Two gearmotors, each 24 long, 12 wide and 10 mm high, must be held back to back on the axle of a small cat toy, with their output faces 28.5 mm either side of centre and 4 mm bushes standing 0.7 mm proud of them. From the axle's centre, the holder sits in openings 15.1 wide and 13.1 mm high in two body walls 23 mm out; a cover closes it 5 mm up, on two 2 mm tapping screws 13 mm out and 9.2 behind; a cell 37 mm long lies below with its top 7.5 mm down and wants 0.7 mm of play at each end; and a switch 6 mm square reaches in from the front to 4.9 mm before the axle, its 3.2 mm stem crossing between the motors 5.9 mm up. Below the switch, the soldered legs of two lenses end 7.7 mm before the axle, 3 mm either side of centre and 1.3 mm above and below the axle. Pressing a wheel on pushes its motor inward with 80 N, and in use the hub meets the body after 0.25 mm; 60,000 a year.

A tray that is open at the top lets both motors drop in by hand and draws straight off its core, so it is injection moulded in ABS with the parting at its rim.

- **Pocket:** 57.2 × 12.2 mm at the floor, which is 0.1 mm of play a side, between long walls of about 1.3 mm. A U notch in each end takes the bush.
- **Stops:** two cross ribs, 2.2 mm high, stand 0.25 mm behind the motors, and two braces join them. In use, a motor touches its stop only as the hub meets the body. While a wheel is pressed on, the braces carry the push across to the other side.
- **Notches:** the front wall is cut away over 10.4 mm, down to 2.5 mm below the axle, for the switch and the lenses' legs, the back wall over 4.2 mm for its stem.
- **Cell:** two tabs reach 2.8 mm down, 38.4 mm apart, and are bevelled so that the cell passes them. The floor stays 1 mm above the cell, which leaves it room to swell.
- **Screws:** two bosses on the back wall have 1.65 mm pilots, 10 mm deep.

The part in FreeCAD (millimetres):

```python
"""Carrier."""

import math
import FreeCAD as App
import Part
from FreeCAD import Vector

DRAFT = 1.0
RIB_DRAFT = 0.6
PLAY = 0.1  # a side, round what a pocket locates
LEAD_IN = 0.3
END_FLOAT = 0.25
PILOT_MOUTH_D = 1.65
SCREW_BOSS_D = 4.2
MOTOR_W = 12
MOTOR_H = 10
MOTOR_L = 24
MOTOR_FACE_X = 28.5
BUSH_D = 4
MOTOR_BACK_X = MOTOR_FACE_X - MOTOR_L
CARRIER_X, CARRIER_Y, CARRIER_Z = 30.2, 7.5, 6.5
CLAMP_SCREWS = [(-13, 9.2), (13, 9.2)]
BAY_X = 5.2
BAY_Z = -2.5
ARCH_GAP = 0.5
STOP_T, STOP_H, BRACE_Y = 1.2, 2.2, 1.8
CELL_TAB_W, CELL_TAB_H = 12, 2.8
CELL_L = 37
CELL_PLAY = 0.7
SWITCH_Z = 5.9  # the centre of the switch's stem, above the axle
STEM_D = 3.2


def tan(angle):
    return math.tan(math.radians(angle))


def rectangle(length, width, y, z):
    """A rectangular wire, centred on (0, y, z)."""
    a, b = length / 2, width / 2
    return Part.makePolygon([
        Vector(-a, y - b, z), Vector(a, y - b, z), Vector(a, y + b, z), Vector(-a, y + b, z), Vector(-a, y - b, z),
    ])


def rounded_rectangle(length, width, radius, z):
    """A rectangular wire with round corners, centred on the z axis."""
    a, b = length / 2 - radius, width / 2 - radius
    arcs = []
    for i, (x, y) in enumerate([(a, b), (-a, b), (-a, -b), (a, -b)]):
        circle = Part.Circle(Vector(x, y, z), Vector(0, 0, 1), radius)
        arcs.append(Part.Arc(circle, i * math.pi / 2, (i + 1) * math.pi / 2))
    edges = []
    for arc, following in zip(arcs, arcs[1:] + arcs[:1]):
        edges += [arc.toShape(), Part.LineSegment(arc.EndPoint, following.StartPoint).toShape()]
    return Part.Wire(edges)


def flared_pocket(length, width, y, z, height, draft):
    """A rectangular block that widens upwards from z."""
    flare = 2 * height * tan(draft)
    return Part.makeLoft(
        [rectangle(length, width, y, z), rectangle(length + flare, width + flare, y, z + height)], True, True
    )


def bush_notches():
    """The U in each end of the carrier, in which the gearbox's bush lies."""
    r = BUSH_D / 2 + PLAY
    notches = []
    for x in (MOTOR_FACE_X - 1, -CARRIER_X - 1):
        arc = Part.Arc(Vector(x, -r, 0), Vector(x, 0, -r), Vector(x, r, 0)).toShape()
        sides = Part.makePolygon([
            Vector(x, r, 0), Vector(x, r + 0.1, CARRIER_Z), Vector(x, -r - 0.1, CARRIER_Z), Vector(x, -r, 0),
        ])
        face = Part.Face(Part.Wire([arc] + sides.Edges))
        notches.append(face.extrude(Vector(CARRIER_X - MOTOR_FACE_X + 2, 0, 0)))
    return notches


def carrier_notches():
    """In front for the switch and the lenses' legs, behind for the switch's stem."""
    half = STEM_D / 2 + ARCH_GAP
    return [
        flared_pocket(2 * BAY_X, CARRIER_Y, -CARRIER_Y, BAY_Z, MOTOR_H, DRAFT),
        flared_pocket(2 * half, CARRIER_Y, CARRIER_Y, SWITCH_Z - half, MOTOR_H, DRAFT),
    ]


top, floor, pilot = MOTOR_H / 2, -MOTOR_H / 2, MOTOR_H
height = top + CARRIER_Z
inset = height * tan(RIB_DRAFT)
carrier = Part.makeLoft([
    rounded_rectangle(2 * CARRIER_X, 2 * CARRIER_Y, 1, top),
    rounded_rectangle(2 * (CARRIER_X - inset), 2 * (CARRIER_Y - inset), 1 - inset, -CARRIER_Z),
], True, True)
bosses = [
    Part.makeCone(SCREW_BOSS_D / 2, SCREW_BOSS_D / 2 + inset, height, Vector(x, y, -CARRIER_Z))
    for x, y in CLAMP_SCREWS
]
pilots = [
    Part.makeCone(PILOT_MOUTH_D / 2 - pilot * tan(RIB_DRAFT), PILOT_MOUTH_D / 2, pilot, Vector(x, y, top - pilot))
    for x, y in CLAMP_SCREWS
]
carrier = carrier.fuse(bosses).removeSplitter().cut(pilots)

# Pocket for two N20 gearmotors, back to back
pocket_x, pocket_y = MOTOR_FACE_X + PLAY, MOTOR_W / 2 + PLAY
carrier = carrier.cut(flared_pocket(2 * pocket_x, 2 * pocket_y, 0, floor, MOTOR_H, RIB_DRAFT))
rim = [
    e for e in carrier.Edges
    if e.CenterOfMass.z > top - 0.01
    and abs(e.CenterOfMass.x) < pocket_x + 0.3
    and abs(e.CenterOfMass.y) < pocket_y + 0.3
]
carrier = carrier.makeChamfer(LEAD_IN, rim)
carrier = carrier.cut(bush_notches() + carrier_notches())

# Stops behind the motors, braced against each other for pressing the wheels on; a motor reaches its stop only as the hub's shoulder meets the body
additions = []
stop_x = MOTOR_BACK_X - END_FLOAT - STOP_T / 2
stop_w = MOTOR_W + 1
for x in (-stop_x, stop_x):
    additions.append(Part.makeBox(STOP_T, stop_w, STOP_H, Vector(x - STOP_T / 2, -stop_w / 2, floor)))
brace_l = 2 * MOTOR_BACK_X - STOP_T
for y in (-BRACE_Y, BRACE_Y):
    additions.append(Part.makeBox(brace_l, STOP_T, STOP_H, Vector(-brace_l / 2, y - STOP_T / 2, floor)))

# Tabs that are the ends of the cell's pocket, bevelled to pass the cell
inner = CELL_L / 2 + CELL_PLAY
middle, outer = inner + STOP_T / 2, inner + STOP_T
half_w = CELL_TAB_W / 2
for side in (-1, 1):
    points = [
        (inner, -half_w + STOP_T / 2),
        (middle, -half_w),
        (outer, -half_w),
        (outer, half_w),
        (middle, half_w),
        (inner, half_w - STOP_T / 2),
        (inner, -half_w + STOP_T / 2),
    ]
    tab = Part.Face(Part.makePolygon([Vector(side * x, y, -CARRIER_Z) for x, y in points]))
    additions.append(tab.extrude(Vector(0, 0, -CELL_TAB_H)))

carrier = carrier.fuse(additions).removeSplitter()

result = carrier
Part.show(result)
```
